Design the housing for the reducer that turns the robot's tool flange. Everything counts forward from the wrist's front face.

The wrist is 86 mm square there, with a spigot of 80.46 mm by 2.5 mm and four M5 threads on a 70 mm square. The reducer's fixed flange is 80 mm across and lies from 6 to 11 mm. Its screws are twelve M3x12 on a 74 mm circle, put in from the wrist's side. Its fixed body, 66 mm, runs on to 24 mm. The turning output is 62 mm, from 25 mm forward, and needs a 62 × 72 × 7 mm lip seal. The tool flange, 68 mm across, turns from 35.5 mm.

The housing swings through a fork 88 mm wide. One side carries a hose post with an M4 stud at 21 mm, and a zero mark is needed on top. Torque peaks at 33 N m, and the payload is 8 kg. 400 a year, in oil mist.

Like anything this far out on the arm it should be light, so it is cast in A356 in sand and then machined, with a dark paint.

The outside continues the wrist's 86 mm square for 28 mm, then ends in a round nose of 82 mm up to 33 mm. That leaves 2.5 mm to the turning flange.

A bore of 80.5 mm, 11 mm deep, fits the wrist's spigot and clears the reducer's flange. Ahead of it a 66 mm bore centres the reducer's body. The wider bore leaves only 2.75 mm of wall in the middle of each side, which I accept because the screws sit in the corners and in the thicker metal ahead. The reducer's twelve threads go into that shoulder.

Round notches at the corners let the M5 heads sit at 10 mm, within reach of a key from the front. The seal has a 7 mm deep seat in the nose. A groove 0.6 mm deep on top marks zero, and an M4 thread takes the hose post. That thread runs right through the 10 mm wall into the 66 mm bore, behind the lip seal, where oil mist would creep in past a dry stud. A blind hole for the 6 mm stud would be drilled 9.4 mm deep, and the drill's point, 1 mm longer still, would break through anyway. So the stud goes in with thread sealant, which is renewed whenever the post comes off.

The part in CadQuery (millimetres):

```python
"""J6 housing. Z runs forward from the wrist's front face, and the top lies toward -Y."""

import math
import cadquery as cq

PITCH = {3: 0.5, 4: 0.7, 5: 0.8, 6: 1, 8: 1.25, 10: 1.5, 12: 1.75, 16: 2}
CLEARANCE = {3: 3.4, 4: 4.5, 5: 5.5, 6: 6.6, 8: 9, 10: 11, 12: 13.5, 16: 18}
LEAD_IN = 0.5


def corners_of(dx, dy):
    return [(dx / 2, dy / 2), (-dx / 2, dy / 2), (-dx / 2, -dy / 2), (dx / 2, -dy / 2)]


WRIST = 118
WRIST_HALF, WRIST_FRONT, J6_HOUSING_LENGTH = 43, 67, 33
WAVE_OUTPUT = 62
WAVE_SPIGOT = 66
WAVE_FLANGE = 80
WAVE_SEAT = 27
WAVE_BACK = 32
FLANGE_THICKNESS = 13
WAVE_CASE_PCD, WAVE_CASE_COUNT, WAVE_CASE_START = 74, 12, 15
WAVE_CASE_SIZE, WAVE_CASE_LENGTH, WAVE_CASE_GRIP = 3, 12, WAVE_BACK - WAVE_SEAT
J6_HOUSING_SPOTS, J6_HOUSING_SIZE, J6_HOUSING_GRIP = corners_of(70, 70), 5, 10
J6_SEAL = (WAVE_OUTPUT, 72, 7)
ZERO_GROOVE, ZERO_GROOVE_DEPTH, J6_MARK_ANGLE = 1.587, 0.6, 270  # the marks of J6 meet on top at its zero
WRIST_POST_SIZE, WRIST_POST_HEIGHT = 4, 21
WRIST_POST_WALL = WRIST_HALF - WAVE_SPIGOT / 2 + 0.5  # runs into the bore; the stud goes in with thread sealant


def seat(d, mouth, floor):
    """A bore with a lead-in at its mouth."""
    step = math.copysign(LEAD_IN, floor - mouth)
    return (
        cq.Workplane("XZ")
        .polyline([(0, mouth), (d / 2 + LEAD_IN, mouth), (d / 2, mouth + step), (d / 2, floor), (0, floor)])
        .close()
        .revolve(360, (0, 0), (0, 1))
    )


WRIST_REGISTER = WAVE_FLANGE + 0.5
J6_CORNER, J6_NOSE, J6_NOSE_FROM, J6_NOTCH, J6_NOTCH_SPOTS = 5, 82, 28, 26, corners_of(80, 80)
J6_UNIT_SEAT = WRIST - FLANGE_THICKNESS - WAVE_SEAT - WRIST_FRONT

thread_depth = math.ceil(WAVE_CASE_LENGTH - WAVE_CASE_GRIP + 1.5 * PITCH[WAVE_CASE_SIZE])
drill_depth = thread_depth + 2 * PITCH[WAVE_CASE_SIZE]
core = round(WAVE_CASE_SIZE - PITCH[WAVE_CASE_SIZE] + 0.01, 1)

# square body with a round nose
housing = (
    cq.Workplane("XY")
    .rect(2 * WRIST_HALF, 2 * WRIST_HALF)
    .extrude(J6_NOSE_FROM)
    .edges("|Z")
    .fillet(J6_CORNER)
    .union(
        cq.Workplane("XY", origin=(0, 0, J6_NOSE_FROM))
        .circle(J6_NOSE / 2)
        .extrude(J6_HOUSING_LENGTH - J6_NOSE_FROM)
    )
)

# corner notches for the screw heads
housing = housing.cut(
    cq.Workplane("XY", origin=(0, 0, J6_HOUSING_GRIP))
    .pushPoints(J6_NOTCH_SPOTS)
    .circle(J6_NOTCH / 2)
    .extrude(J6_NOSE_FROM - J6_HOUSING_GRIP)
)

# bore, wrist register and seal seat
housing = (
    housing.cut(cq.Workplane("XY").circle(WAVE_SPIGOT / 2).extrude(J6_HOUSING_LENGTH))
    .cut(seat(WRIST_REGISTER, 0, J6_UNIT_SEAT))
    .cut(seat(J6_SEAL[1], J6_HOUSING_LENGTH, J6_HOUSING_LENGTH - J6_SEAL[2]))
)

# zero mark
housing = housing.cut(
    cq.Workplane("XY", origin=(0, 0, J6_HOUSING_LENGTH - ZERO_GROOVE_DEPTH))
    .center(J6_NOSE / 2, 0)
    .rect(20, ZERO_GROOVE)
    .extrude(ZERO_GROOVE_DEPTH)
    .rotate((0, 0, 0), (0, 0, 1), J6_MARK_ANGLE)
)

# clearance holes for the housing screws
housing = housing.cut(
    cq.Workplane("XY")
    .pushPoints(J6_HOUSING_SPOTS)
    .circle(CLEARANCE[J6_HOUSING_SIZE] / 2)
    .extrude(J6_HOUSING_GRIP)
)

# tapped holes for the unit's case screws
for d, depth in [(WAVE_CASE_SIZE, thread_depth), (core, drill_depth)]:
    housing = housing.cut(
        cq.Workplane("XY", origin=(0, 0, J6_UNIT_SEAT))
        .polarArray(WAVE_CASE_PCD / 2, WAVE_CASE_START, 360, WAVE_CASE_COUNT)
        .circle(d / 2)
        .extrude(depth)
    )

# tapped hole for the wrist post stud
housing = housing.cut(
    cq.Workplane("YZ", origin=(WRIST_HALF, 0, WRIST_POST_HEIGHT))
    .circle(WRIST_POST_SIZE / 2)
    .extrude(-WRIST_POST_WALL)
)

result = housing
```
